A switch handle can stand at "open" while the rotor inside the gas tank is stuck. Design a rod that brings the rotor's true angle out through the hollow operating shaft; 480 a year.

Distances are from the tank's front face:
- Rotor hub: a 7.95 mm bore, from 90 to 102 mm inside.
- Hollow shaft: an 8.2 mm bore, from 88 mm inside to 166 mm outside. A cross hole, open to the air, cuts it 37 mm outside.
- Pointer: 3 mm thick, between 167 and 170 mm outside. It must not turn on the rod or come off.
- Position switch, on two of four switches: a D-shaped socket, from 172 to 182 mm outside.

The rod follows the rotor and turns up to 55° against the shaft either way. It must keep SF6 at up to 1.03 bar from leaking along the bore, from -30 to +40 °C. Nobody can reach the hub once the tank is closed.

One turned bar, 8 mm in diameter and 283 mm long, links hub, pointer and switch, so the only joint that relies on friction is the press fit in the hub. Its inner end is pressed into the hub, 0.05 mm tight over 12 mm. A plain end could not be pushed in from outside: even if the steel yields at 200 MPa and grips no harder, friction of 0.12 asks for 0.12 x 200 x π x 8 x 12 = 7.2 kN, and that puts 330 MPa on the 22 mm² left in the seal grooves. So these 12 mm have a straight knurl of 0.8 mm pitch, 8 mm across its 31 sharp crests. Only the crests are squeezed, each to a width of 0.05 mm. Even if cold work lets them press with 1200 MPa, the push takes 0.12 x 1200 x 31 x 0.05 x 12 = 2.7 kN, or 121 MPa in the seal grooves. At half that pressure they still hold 1.3 kN and, 4 mm from the axis, 5.4 N m, more than the 115 x π/12 x 5.3³ = 4.5 N m that the necks in those grooves can pass on. Gas pushes the rod outward with only 0.103 x π/4 x 8.2² = 5.4 N.

Two O-rings of 5.3 x 1.8 mm seal it in the shaft's bore, squeezed by 0.35 mm. They sit 68 and 78 mm inside the tank's face. Outside the cross hole they would be useless, since the gas would leave there first. The second ring is a reserve, because neither can be replaced. Both go on before the press, over a thin sleeve that keeps the knurl's crests from cutting them.

The last 14 mm have a flat, 2.5 mm from the axis. It turns the pointer and the switch's socket. Where the flat ends, the full round makes a stop for the pointer, and a clip in a 0.8 mm groove holds it from outside. Stainless 304 keeps the sealing grooves free of rust.

The part in OpenSCAD (millimetres):

```openscad
// Indicator rod. Pressed into the output hub, it brings the rotor's own position out through the shaft.

$fn = 96;

EDGE = 0.5;
GUARD_T = 3;
INDICATOR_D = 8;
INDICATOR_ZS = [-181, 102];
INDICATOR_FLAT = 2.5;
INDICATOR_SEAL = [5.3, 1.8];  // O-rings
INDICATOR_SEAL_ZS = [68, 78];  // their places
INDICATOR_GROOVE = 2.4;  // the grooves' width
INDICATOR_KNURL = [12, 31, 0.42];  // length, number of crests, depth; only the crests are squeezed in the hub
POINTER_Z = -167;
POINTER_CLIP = [6, 0.8];
eps = 0.01;

start = INDICATOR_ZS[0];
end = INDICATOR_ZS[1];
clip_z = POINTER_Z - GUARD_T - POINTER_CLIP[1];

// A round along z with both edges broken.
module chamfered(d, start, end, edge = EDGE) {
    rotate_extrude()
        polygon([
            [0, start],
            [d / 2 - edge, start],
            [d / 2, start + edge],
            [d / 2, end - edge],
            [d / 2 - edge, end],
            [0, end]
        ]);
}

// Any plain ring along z.
module sleeve(outer, bore, length) {
    difference() {
        cylinder(d = outer, h = length);
        translate([0, 0, -eps])
            cylinder(d = bore, h = length + 2 * eps);
    }
}

difference() {
    chamfered(INDICATOR_D, start, end);

    for (z = INDICATOR_SEAL_ZS)
        translate([0, 0, z - INDICATOR_GROOVE / 2])
            sleeve(INDICATOR_D + 2 * eps, INDICATOR_SEAL[0], INDICATOR_GROOVE);

    translate([0, 0, clip_z])
        sleeve(INDICATOR_D + 2 * eps, POINTER_CLIP[0], POINTER_CLIP[1]);

    // The knurl: grooves of 90 degrees that leave sharp crests.
    for (k = [0 : INDICATOR_KNURL[1] - 1])
        rotate([0, 0, k * 360 / INDICATOR_KNURL[1]])
            translate([INDICATOR_D / 2 - INDICATOR_KNURL[2], 0, end - INDICATOR_KNURL[0]])
                rotate([0, 0, -45])
                    cube([1, 1, INDICATOR_KNURL[0] + eps]);

    translate([INDICATOR_FLAT, -INDICATOR_D, start - eps])
        cube([INDICATOR_D - INDICATOR_FLAT, 2 * INDICATOR_D, POINTER_Z - start + eps]);
}
```
